Crop sensors are clamped under a field robot, anywhere along two lengthwise rails. Design the rail; 40 are needed a year.

- It lies on two crossbars 20 mm wide, centred 205 mm before and behind its middle. Each has one upward-facing M5 thread on the rail's centreline.
- The robot's steered legs sweep circles of 194 mm radius at the rail's height. Their centres are 525 mm before and behind the rail's middle and 33 mm to one side. Keep at least 25 mm away.
- Sensors weigh up to 10 kg and may hang at the very end; allow 300 N for bumps.
- Clamps need plain, parallel outer faces.
- Mud, rain and fertilizer.

Clamps hold best on a square section, so the rail is 20 × 20 × 2 tube in S235, sawn, drilled in a jig, hot-dip galvanized and powder coated. At 580 mm long, its ends stay 42 mm from the sweeping legs and overhang the crossbars by 85 mm.

With 300 N at the end, the moment over a crossbar is 25.5 N·m. That is also where the screw holes are, and the weakened section sees about 70 MPa.

Each screw sits inside the tube. An 11 mm hole in the top wall lets the M5 head through, and a 5.5 mm hole in the bottom wall takes its shank. The screw then clamps one wall only, so it cannot squash the tube, and no head stands in the way of a clamp.

Powder coating alone does not protect the inside: it does not reach far into the tube, while rain and fertilizer run in through the top holes and the open ends. The rail would rust from within, also at the screws, where it is weakest. So it is hot-dip galvanized after drilling, before the powder goes on: the zinc runs in and out through the open ends, and coats the bore and the edges of the holes. Before powder coating, the 5.5 mm holes are cleared of any zinc that clogs them, and drips on the outer faces are dressed flat for the clamps.

The model, in CadQuery:

```python
"""Tool rail."""

import cadquery as cq

CLEAR = {3: 3.4, 4: 4.5, 5: 5.5, 6: 6.6, 8: 9}  # clearance holes; a hole at the screw's own size is tapped
ACCESS = {4: 9, 5: 11, 8: 15}  # lets a screw's head through a tube's near wall
TUBE_WALL = 2
CROSS_X = 205
HANGER = 20
TOOL_RAIL_L = 580
BOTH = (-1, 1)


def reach_through(body, points, screw, wall=TUBE_WALL):
    """Holes for screws that sit inside a tube, on its far wall; the points lie on the tube's axis."""
    return (
        body.faces(">Z").workplane(origin=(0, 0, 0)).pushPoints(points).hole(ACCESS[screw], wall)
        .faces("<Z").workplane(origin=(0, 0, 0)).pushPoints(points).hole(CLEAR[screw], wall)
    )


def tube(w, h, length, wall=TUBE_WALL):
    """A length of hollow section along X, w along Y."""
    bore = cq.Workplane("XY").box(length, w - 2 * wall, h - 2 * wall).edges("|X").fillet(wall)
    return cq.Workplane("XY").box(length, w, h).edges("|X").fillet(2 * wall).cut(bore)


rail = tube(HANGER, HANGER, TOOL_RAIL_L)
rail = reach_through(rail, [(side * CROSS_X, 0) for side in BOTH], 5)  # drilled before the rail is hot-dip galvanized, then powder coated

result = rail
```
